A 4 mm signal cord hangs from an exoskeleton's back unit to the handgrip of each forearm crutch, and a guide on the crutch must lead it in, so that it neither kinks nor catches the pilot's sleeve. The datum is the point where the handgrip's axis meets the axis of the forearm socket: the socket is a round nylon sleeve of 33 mm diameter that rises 64 mm from there, and the cord comes up from below, about 50 mm behind the socket's axis, and enters the grip from behind at the height of the datum. The socket leans 14° back from the crutch's tube, round which the grip's body, 38 mm across, reaches 18 mm above the datum. The cord tugs with every swing of the crutch, the hand in front of the socket must stay free, and two guides are needed a year.

A collar round the grip's body would take room from the hand, so the guide holds on to the socket above it: it is a collar with a tail. The collar is 42 mm square and covers the socket from 26 to 56 mm above the datum. Its 33.4 mm bore leaves 0.2 mm all round for glue, and its thinnest wall is 4.3 mm.

The tail is 32 mm wide and slopes down and back to 42 mm below the datum, behind the socket and away from the hand. A channel 10 mm wide runs inside it. The cord enters through the underside, 44 to 54 mm behind the axis inside the mouth's rounded edges, and leaves through a window in the front, about 14 mm above to 14 mm below the datum, and crosses a gap of about 6 mm into the grip.

A curved, closed channel like this suits sintered PA12, which needs no cores or supports, and two pieces would never pay for a mould. Three low ribs stand 1.5 mm proud on each flank.

Left loose in the 10 mm channel, the 4 mm cord would be drawn taut by each tug over an inner corner of only 3 mm radius, and would pull on its connections in the crutch. So a 2.5 mm cable tie holds it, with some slack above. The tie runs through two 3 mm holes in the tail's front wall, 6 mm apart and 32 mm below the datum. It is threaded before the guide is glued on, and pulled tight sideways once the cord is in; its head lies in the gap of about 7 mm between tail and grip, out of the sleeve's way.

At a plain mouth in the underside, the swinging cord would bend over a sharp edge. The mouth's edges are therefore rounded to 6 mm behind and at the sides and, where the wall is thinner, to 3 mm in front. To leave room for this, the tail's outer corner behind the mouth has a radius of only 1.5 mm.

CAD program (build123d, mm):

```python
"""Cord guide. The origin is the datum, with Z up the socket's axis and Y to the rear."""

from build123d import *

SOCKET_PLAY = 0.4
GRIP_R = 16
UP = (Align.CENTER, Align.CENTER, Align.MIN)


def outline(points, plane=Plane.XY):
    """A polygon whose corners (x, y, radius) are rounded."""
    with BuildSketch(plane, mode=Mode.PRIVATE) as sketch:
        Polygon(*[p[:2] for p in points], align=None)
        for x, y, radius in points:
            if radius:
                fillet(sketch.vertices().sort_by_distance((x, y, 0))[0], radius)
    return sketch.sketch


def panel(size, radius, z=0, at=(0, 0)):
    with BuildSketch(Plane.XY.offset(z), mode=Mode.PRIVATE) as sketch:
        with Locations(at):
            RectangleRounded(size[0], size[1], radius)
    return sketch.sketch


def rounds(points, d, low, high, mode=Mode.ADD):
    with Locations(*[(x, y, low) for x, y in points]):
        Cylinder(d / 2, high - low, align=UP, mode=mode)


def holes(points, d, low, high):
    rounds(points, d, low, high, Mode.SUBTRACT)


CENTRE = [(0, 0)]

with BuildPart() as pod:
    extrude(panel((42, 42), 8, 26), 30)  # collar on the grip's upper socket
    extrude(outline([(18, 56, 0), (18, 26, 0), (38, -42, 3), (62, -42, 1.5), (50, 30, 20), (26, 56, 3)], Plane.YZ), 16, both=True)
    with BuildSketch(Plane.YZ):  # three ribs along each flank
        with Locations((42, -12)), GridLocations(8, 0, 3, 1):
            SlotOverall(48, 3, rotation=-77)
    extrude(amount=17.5, both=True)
    holes(CENTRE, 2 * GRIP_R + 1 + SOCKET_PLAY, 0, 60)
    with BuildPart(mode=Mode.SUBTRACT):  # the cord's channel; the roundings of its mouth run out just below the underside
        extrude(outline([(16, 14, 0), (24, -12, 0), (44, -20, 3), (44, -42.05, 3), (40, -42.05, 0), (40, -44, 0), (61, -44, 0), (61, -42.05, 0), (54.7, -42.05, 6), (46, 14, 8)], Plane.YZ), 12, both=True)
        extrude(outline([(-5, 15, 0), (-5, -42.1, 6), (-13, -42.1, 0), (-13, -45, 0), (13, -45, 0), (13, -42.1, 0), (5, -42.1, 6), (5, 15, 0)], Plane.XZ), 70, both=True, mode=Mode.INTERSECT)
    with Locations((-3, 40, -32), (3, 40, -32)):  # holes for the cable tie, through the front wall
        Cylinder(1.5, 16, rotation=(90, 0, 0), mode=Mode.SUBTRACT)

result = pod.part
```
